- A detector frame hangs on a round plastic bar, 25.4 mm across, that turns in two joints at the end of a boom. A clamp screw normally sets its tilt. This part limits the tilt when the screw is loose, and keeps the bar from sliding sideways; one sits outside each joint.
- Datum: the joint's outer face and the bar's axis.
- The joint is 38 mm across. Its face has a notch 6 mm deep, open between radii 12.9 and 19 mm and 70° wide. From straight ahead the notch reaches 40° toward nose up and 30° toward nose down.
- Required tilt: 25° nose up and 15° nose down.
- Load: 3 kg of equipment, its centre up to 100 mm off the axis.
- Metal would disturb the detector coils. Sun and rain all year.
- 40 a year.

The notch is 70° wide and the tilt must total 40°, so a finger 30° wide does the job. Centred straight ahead, it stops at 25° one way and 15° the other.

The finger spans radii 13.5 to 18.5 mm, clear of the bar and inside the joint's outline. It stands out 6 mm. With the collar set 0.5 mm off the joint's face, it reaches 5.5 mm into the notch and doesn't rub on the floor.

The ring is 15 mm long and 38 mm across, like the joint. Its 25.7 mm bore leaves a glue gap of 0.15 mm all round the bar.

Three kilograms at 100 mm give 2.9 N m, or about 185 N on one finger at 16 mm radius. Over its 42 mm² that is 4.4 MPa of shear. The push also bends the finger: it acts about 3.25 mm from the root, and 600 N mm on a section modulus of 52 mm³ pull the printed layers apart with about 12 MPa. Well-printed ASA holds about 25 MPa across its layers, so the finger carries this resting load about twice over. It can't be trusted to catch a falling frame: a weight let go right at the stop pushes twice as hard for a moment, which uses up that margin, and one that swings down through the 40° can snap the finger off. The clamp screw therefore needs a label: hold the frame before loosening, tighten before driving. ASA contains no metal and stands sunlight. Printed finger up, the collar needs no support, and 40 a year don't justify a mould.

The model, in CadQuery:

```python
"""Head collar.

Z = 0 is the ring's face toward the joint, 0.5 mm outside the joint's own face. Z runs along the bar, away from the joint; X points straight ahead.
"""

import cadquery as cq

LEAD_IN = 0.5
PIPE = 25.4
STOP_FINGER = (30, 6)

wide, long = STOP_FINGER

collar = (
    cq.Workplane("XY")
    .circle(38 / 2)
    .circle((PIPE + 0.3) / 2)
    .extrude(15)
    .edges("%CIRCLE")
    .chamfer(LEAD_IN)
)

finger = (
    cq.Workplane("XZ")
    .polyline([(13.5, -long), (18.5, -long), (18.5, 1), (13.5, 1)])
    .close()
    .revolve(wide, (0, 0, 0), (0, 1, 0))
    .rotate((0, 0, 0), (0, 0, 1), -wide / 2)
)

result = collar.union(finger)
```
